Under a drone's body run two 10 mm rails, 60 mm apart. A carrier is wanted beneath them for a strapped-on load. Positions are from the carrier's middle, x along the rails and y across.

- Load: 0.7 kg, 44 mm along the rails, 138 mm across them and 38 mm high. It hangs underneath, in two straps 16 mm wide and 1 mm thick that go round its 44 mm side.
- Four rail clips stand on the carrier at x = ±40.5 mm. Each has an M2.5 screw from below at y = ±20.5 mm, and two 2 mm locating pips at y = ±25 and ±30 mm.
- A plug pair rests on top on a 30 x 10 mm pad, from x = -30 to 0 mm on the centre line.
- Another plate begins 75 mm ahead of the middle.
- Weight counts; 1,000 a year.

A flat plate does this job, routed and drilled from 1.5 mm phenolic laminate, which is light and needs no mould. The straps pull 22 mm from the middle and the clips hold at 40.5 mm: 3.5 N x 18.5 mm = 65 N mm. Beside the strap windows 28 mm of width is left, a modulus of 10.5 mm³: about 6 MPa.

The plate is 144 x 70 mm, which stops 3 mm short of the plate ahead. Four strap windows, 11 x 17 mm, start exactly 22 mm from the middle. The straps therefore come down along the load's sides and keep it from sliding along the rails. The clip screws' heads lie well outside the load, so it seats flat.

A 12 mm strip stays between the windows for the plug's pad. The screw holes are 2.7 mm, and the 2 mm pip holes hold the clips until their screws are in. Each end has a notch 5 mm deep, and there are twelve further slots.

CAD program (CadQuery, mm):

```python
"""Battery tray. A load of up to BATTERY_SIZE hangs across its middle, clear of the clip screws' heads; the strap windows keep it there."""

import cadquery as cq

CLEAR = {1.6: 1.8, 2: 2.2, 2.5: 2.7, 3: 3.2}
PIP_HOLE = 2
THIN_T = 1.5
PLATE_CORNER = 3
RAIL_Y = 30
CLIP_SCREW = 9.5
CLIP_PIPS = (0, 5)
TRAY_SIZE = (144, 70)
TRAY_CLIPS = 81
TRAY_CORNER, TRAY_NOTCH, TRAY_STRAPS, TRAY_STRAP_Y = 7, (5, 20), (11, 17), 14.5
BATTERY_SIZE = (44, 138, 38)


def corners(x, y):
    return [(x, y), (-x, y), (-x, -y), (x, -y)]


def all_round(quarter):
    """An outline that is symmetric about both axes, from its first quarter."""
    half = quarter + [(-x, y) for x, y in reversed(quarter)]
    return half + [(x, -y) for x, y in reversed(half)]


def clip_holes(plate, x, side):
    """Screw and pip holes for four rail clips, whose ears point outward (side 1) or inward (-1)."""
    return (
        plate.faces(">Z").workplane(origin=(0, 0, 0))
        .pushPoints(corners(x, RAIL_Y + side * CLIP_SCREW))
        .hole(CLEAR[2.5])
        .pushPoints([point for y in CLIP_PIPS for point in corners(x, RAIL_Y + side * y)])
        .hole(PIP_HOLE)
    )


(end, side), (deep, wide) = (v / 2 for v in TRAY_SIZE), TRAY_NOTCH
straps = (
    cq.Workplane("XY")
    .pushPoints(corners((BATTERY_SIZE[0] + TRAY_STRAPS[0]) / 2, TRAY_STRAP_Y))
    .rect(*TRAY_STRAPS)
    .extrude(THIN_T)
    .edges("|Z").fillet(2)
)
tray = (
    cq.Workplane("XY")
    .polyline(all_round([(end - deep, wide / 2), (end, wide / 2 + deep), (end, side - TRAY_CORNER), (end - TRAY_CORNER, side)]))
    .close()
    .extrude(THIN_T)
    .edges("|Z").fillet(PLATE_CORNER)
    .cut(straps)
    .faces(">Z").workplane(origin=(0, 0, 0))
    .pushPoints(corners(22, side - 7) + corners(56, side - 9))
    .slot2D(19, 4)
    .cutThruAll()
    .pushPoints(corners(52, 9))
    .slot2D(21, 11)
    .cutThruAll()
)

result = clip_holes(tray, TRAY_CLIPS / 2, -1)
```
